A rover's computer and radio ride in a box over the rear axle. This part is its floor, front and rear wall; end walls, top frame and lid are separate. Origin: middle of the underside, x sideways, y rearward.

- Four posts below, M8: x ±100, y −97 and 83. Inside, at x ±100, a bar 40 wide, 8 thick and 391 long is welded in from front to rear; it carries the thin floor, and the post screws go through it.
- Steered tyres come within x ±317 and must leave 25 mm.
- Inside: computer 150 × 170 × 55 mm at (−205, 40), radio 80 × 110 at (230, 134), circuit board 130 × 80 at the centre; a 120 mm fan, 25 deep.
- Air has to cross the computer. Each air opening gets a filter grille outside, 148 mm square, with its four M4 screws on the fan's 105 mm pitch.
- Front: two M16 cable glands; three hinges on the upper edge, at x 0 and ±245; two cable tie mounts riveted on inside, at x −260 and −165, height 160.
- Rear: stop and reset buttons, 22 mm, the stop in the middle; aerial lead; lid latch at x 0, height 170.
- About 7 kg in all; bumps of 3 g. Dusty.
- One a year.

One sheet bent twice gives floor, front and rear without a seam, and leaves only flat pieces to weld on. I use 1.5 mm 5052, which bends on a 2 mm radius without cracking and welds well. For a single box there is no tool to pay for.

It is 576 mm wide, so the tyres keep 317 − 288 = 29 mm. It is 398 mm deep and 190 high, which lets the 120 mm fan stand upright.

The fan's 114 mm opening is in the front wall at x 180 and a second one in the rear wall at x −180, so air crosses the box diagonally, past the computer. The glands sit high, at 165 mm, above the board.

Every hole is cut in the flat sheet before bending: 22.3 mm for the buttons, 16.3 for the glands, 9 for the post screws. White coating follows the welding.

The part in build123d (millimetres):

```python
"""Box shell."""

from build123d import *

WHEELBASE = 1250
ARM_BOLT_X = 100
ARM_BOLT_Y = 90
BOARD_EDGE = 5
BOX_W, BOX_D, BOX_H, BOX_T, BOX_BEND = 576, 398, 190, 1.5, 2
BOX_Y = 632
BOX_RIM_T = 2
GASKET_T = 6
LID_Z = BOX_H + BOX_RIM_T + GASKET_T * 2 / 3
HINGE_X = (-245, 0, 245)
HINGE_RIVET_X = 11
HINGE_RIVET_Z = 13
GLAND_X = 127
GLAND_Z = 165
GRILLE_X = 180
GRILLE_Z = 78
FAN_PITCH = 105
FAN_BORE = 114
BOX_POSTS = [(x, WHEELBASE / 2 - BOX_Y + y) for x in (-ARM_BOLT_X, ARM_BOLT_X) for y in (-ARM_BOLT_Y, ARM_BOLT_Y)]
FRONT_RIVETS = [(-260, 160), (-165, 160)]
HASP_SCREW_Z = 170
AERIAL_HOLE = 12
STOP_BUTTON_AT, RESET_AT, AERIAL_AT = (0, 90), (70, 90), (230, 20)  # on the rear wall, the buttons midway between the tyres
COMPUTER, COMPUTER_AT = (150, 170, 55), (-205, 40)
RADIO, RADIO_AT = (80, 110, 34), (AERIAL_AT[0], 134)
STOP_BOARD, STOP_BOARD_AT, STOP_BOARD_POSTS = (130, 80), (0, 0), (-60, 60)
CLEAR = {3: 3.4, 4: 4.5, 5: 5.5, 6: 6.6, 8: 9, 10: 11, 12: 13}
CLINCH = {5: (6.4, 8.7, 2, 0.9), 6: (8.7, 11, 4, 0.9), 10: (14, 17.4, 7.5, 3)}  # self-clinching nuts: hole, body, height, shank
RIVET_HOLE, STANDOFF_HOLE = 4.1, 4.2
DOWN = (Align.CENTER, Align.CENTER, Align.MAX)
CUT = Mode.SUBTRACT


def sheet_section(points, thickness, radius, plane=Plane.XZ):
    """The section of bent or spun sheet, from the corners of its middle line and the inside radius."""
    with BuildSketch(plane) as sketch:
        with BuildLine(mode=Mode.PRIVATE) as middle:
            FilletPolyline(*points, radius=radius + thickness / 2)
        left, right = (middle.wire().offset_2d(thickness / 2, side=side, closed=False) for side in (Side.LEFT, Side.RIGHT))
        with BuildLine():
            add([left, right])
            for end in (left @ 0, left @ 1):
                Line(end, min(right @ 0, right @ 1, key=lambda other: (other - end).length))
        make_face()
    return sketch.sketch


def holes(places, d, depth):
    """Holes that go down from each place."""
    with Locations(*places):
        Cylinder(d / 2, depth, align=DOWN, mode=CUT)


def spots(points, z=0, turn=Rot()):
    return [Pos(x, y, z) * turn for x, y in points]


def board_holes(size, columns):
    return [(x, way * (size[1] / 2 - BOARD_EDGE)) for x in columns for way in (-1, 1)]


def on_front(points, out=0):
    return [Plane((x, -BOX_D / 2 - out, z), x_dir=(1, 0, 0), z_dir=(0, -1, 0)).location for x, z in points]


def on_rear(points, out=0):
    return [Plane((x, BOX_D / 2 + out, z), x_dir=(-1, 0, 0), z_dir=(0, 1, 0)).location for x, z in points]


def feet(size, at=(0, 0)):
    return [(at[0] + way * (size[0] / 2 - 12), at[1] + way * (size[1] / 2 - 12)) for way in (-1, 1)]


def fan_screws(x=0, z=0):
    return [(x + u * FAN_PITCH / 2, z + v * FAN_PITCH / 2) for u in (-1, 1) for v in (-1, 1)]


def hinge_rivets(way, hinges=HINGE_X):
    return [(x + side * HINGE_RIVET_X, LID_Z + way * HINGE_RIVET_Z) for x in hinges for side in (-1, 1)]


wall = (BOX_D - BOX_T) / 2
with BuildPart() as part:
    extrude(sheet_section([(-wall, BOX_H), (-wall, BOX_T / 2), (wall, BOX_T / 2), (wall, BOX_H)], BOX_T, BOX_BEND, Plane.YZ), BOX_W / 2, both=True)
    holes(on_front([(-GLAND_X, GLAND_Z), (GLAND_X, GLAND_Z)]), 16.3, BOX_T)  # M16 glands
    holes(on_front(hinge_rivets(-1) + FRONT_RIVETS), RIVET_HOLE, BOX_T)
    holes(on_front([(GRILLE_X, GRILLE_Z)]) + on_rear([(-GRILLE_X, GRILLE_Z)]), FAN_BORE, BOX_T)
    holes(on_front(fan_screws(GRILLE_X, GRILLE_Z)) + on_rear(fan_screws(-GRILLE_X, GRILLE_Z)), CLEAR[4], BOX_T)  # filter grilles, and the 120 mm fan at the front
    holes(on_rear([STOP_BUTTON_AT, RESET_AT]), 22.3, BOX_T)  # IEC 60947 push buttons
    holes(on_rear([AERIAL_AT]), AERIAL_HOLE, BOX_T)
    holes(on_rear([(0, HASP_SCREW_Z)]), CLINCH[5][0], BOX_T)
    holes(spots(BOX_POSTS, BOX_T), CLEAR[8], BOX_T)
    holes(spots(feet(COMPUTER, COMPUTER_AT) + feet(RADIO, RADIO_AT), BOX_T), CLEAR[4], BOX_T)
    holes([Pos(*STOP_BOARD_AT) * place for place in spots(board_holes(STOP_BOARD, STOP_BOARD_POSTS), BOX_T)], STANDOFF_HOLE, BOX_T)

result = part.part
```
